Each leg of a small walking toy needs a hip joint that lets its upper link swing 14° either way about a vertical axis and rise and fall about a horizontal one, with both axes crossing at one point, the datum. Above and below, seats 7.9 mm apart and centred on the datum have vertical round holes, 3.2 mm across and at least 3.5 mm deep; the joint must stand in the lower one before the upper one is put on. The link straddles the joint with a 4.1 mm slot and turns on a 2 mm steel pin, 8 mm long, whose middle is knurled to 2.1 mm and must not turn in this part. Push or pull along the link reaches 30 N, the joint runs indoors at 1.4 strokes a second, and 1.2 million are needed a year.

Two crossing axes in so little room suit one solid block with its own trunnions. I mould it in acetal, which runs well in the plastic seats.

- The body is 7.7 mm high for the 7.9 mm between seats and 3.8 mm thick for the 4.1 mm slot.
- The trunnions are 3 mm across, 0.2 mm under their holes. The lower one is 3.5 mm long, so the block stands by itself until the upper seat is on; the upper one is 2.5 mm.
- At 15 N each, up to 1.9 mm from the root, a trunnion sees 15 x 1.9 / 2.65 = 11 MPa.
- The pin's hole is 1.97 mm, so pin and knurl are pressed in. The block is 6 mm wide, which leaves 2 mm of wall either side.

The mould parts across the pin, so its hole is cored along the pull and the trunnions lie in the parting plane. No slide is needed. Chamfers of 0.3 mm lead the trunnions in.

CAD program (CadQuery, mm):

```python
"""Hip block, lying on its side: the origin is the datum, z runs along the pin, and +y is down, toward the longer trunnion."""

import cadquery as cq

PRESS = 0.03                # interference of the pin's plain part: 1.5 % strain; the knurl holds the pin along its axis
PIN = 2
LEAD_IN = 0.3
SIDE = "XZ"
HIP_W = 3.8
HIP_EYE = 3.85
TRUNNION = 3
LINK_EYE = 3

trunnions = (
    cq.Workplane(SIDE, origin=(0, HIP_EYE + 3.5, 0))
    .circle(TRUNNION / 2)
    .extrude(2 * HIP_EYE + 3.5 + 2.5)
    .faces("|Y")
    .edges()
    .chamfer(LEAD_IN)
)

block = (
    cq.Workplane("XY")
    .box(2 * LINK_EYE, 2 * HIP_EYE, HIP_W)
    .edges("|Z")
    .fillet(1)
    .union(trunnions)
    .faces(">Z")
    .workplane(origin=(0, 0, 0))
    .cskHole(PIN - PRESS, PIN - PRESS + 2 * LEAD_IN, 90)
)

result = block
```
